Along the top and bottom of the carved panel in an oak sideboard's door, a moulding has to hide the joint between panel and frame. The opening is 242 mm wide, and the panel's face lies 6.1 mm behind the frame's. The panel shifts up to 2.5 mm as it swells and must stay free. From the opening's edge, reeds cut in the frame begin 27.5 mm outward, and the panel's carving begins 32 mm inward. At the corners it meets upright mouldings at 45°, which will take their section from this one. When the door is flung open, the upper moulding also meets a rubber bumper 10 mm across, centred 2 mm outward of the opening's edge. There are two doors to a sideboard, so 240 pieces a year.

A moulding that straddles the step can be glued to the frame alone. This one laps the frame by 13 mm, then steps down 5.8 mm and reaches 29 mm over the panel. That leaves 0.3 mm above the panel's face, so the panel slides beneath it, and both reeds and carving stay clear.

It is oak like the door, run as a long stick with the section open to the front, then cut with a 45° mitre at each end. The outer edge is 268 mm long and the inner one 184.

The section is highest over the frame, where a round bead stands 12 mm proud. The bead's crest is about 11 mm from the outer edge, right where the bumper meets it, so the bumper itself misses the panel's face. The blow lands on the frame's front lip, which is 6 mm thick and covers the 12 mm deep groove for the panel's tongue. The moulding tilts as the lip gives: when the lip's edge, 12 mm from the groove's bottom, has sunk 0.09 mm, the moulding's inner edge, 41 mm from it, has sunk 0.3 mm and presses on the panel. The lip bends across its grain and could split at the groove's bottom, so a door has still to be flung open on trial. From the bead a hollow falls to a thin inner edge.

The part in FreeCAD (millimetres):

```python
"""Door moulding short.

Y runs inward from the outer edge, which lies 13 mm outward of the opening's edge.
Z runs forward from the frame's face.
"""

import math

import FreeCAD as App
import Part
from FreeCAD import Vector

FIT = 0.2
PANEL_SUNK = 6
LIGHT_W = 121
LAP = 13

half = LIGHT_W + LAP


def point(y, z):
    return Vector(-half, y, z)


def radius_arc(start, end, radius):
    """The minor arc from start to end, bulging left of its chord if radius > 0, else right."""
    chord = end - start
    sag = abs(radius) - math.sqrt(radius**2 - (chord.Length / 2) ** 2)
    left = Vector(1, 0, 0).cross(chord).normalize()
    middle = (start + end) * 0.5 + left * math.copysign(sag, radius)
    return Part.Arc(start, middle, end).toShape()


# A section (y, z) run along X.
section = Part.Wire(
    Part.makePolygon(
        [
            point(3, 6),
            point(0, 4),
            point(0, 0),
            point(LAP, 0),
            point(LAP, FIT - PANEL_SUNK),
            point(42, FIT - PANEL_SUNK),
            point(42, -2.5),
        ]
    ).Edges
    + [
        radius_arc(point(42, -2.5), point(35, 1), -6),
        Part.makeLine(point(35, 1), point(33, 1)),
        radius_arc(point(33, 1), point(16, 8), 26),
        Part.makeLine(point(16, 8), point(16, 10)),
        radius_arc(point(16, 10), point(3, 6), -8),
    ]
)
moulding = Part.Face(section).extrude(Vector(2 * half, 0, 0))

# Both ends mitred at 45 degrees, longest at y = 0
triangle = Part.makePolygon(
    [
        Vector(-half - 1, -1, -20),
        Vector(half + 1, -1, -20),
        Vector(0, half, -20),
        Vector(-half - 1, -1, -20),
    ]
)
mitres = Part.Face(triangle).extrude(Vector(0, 0, 40))

result = moulding.common(mitres)
Part.show(result)
```
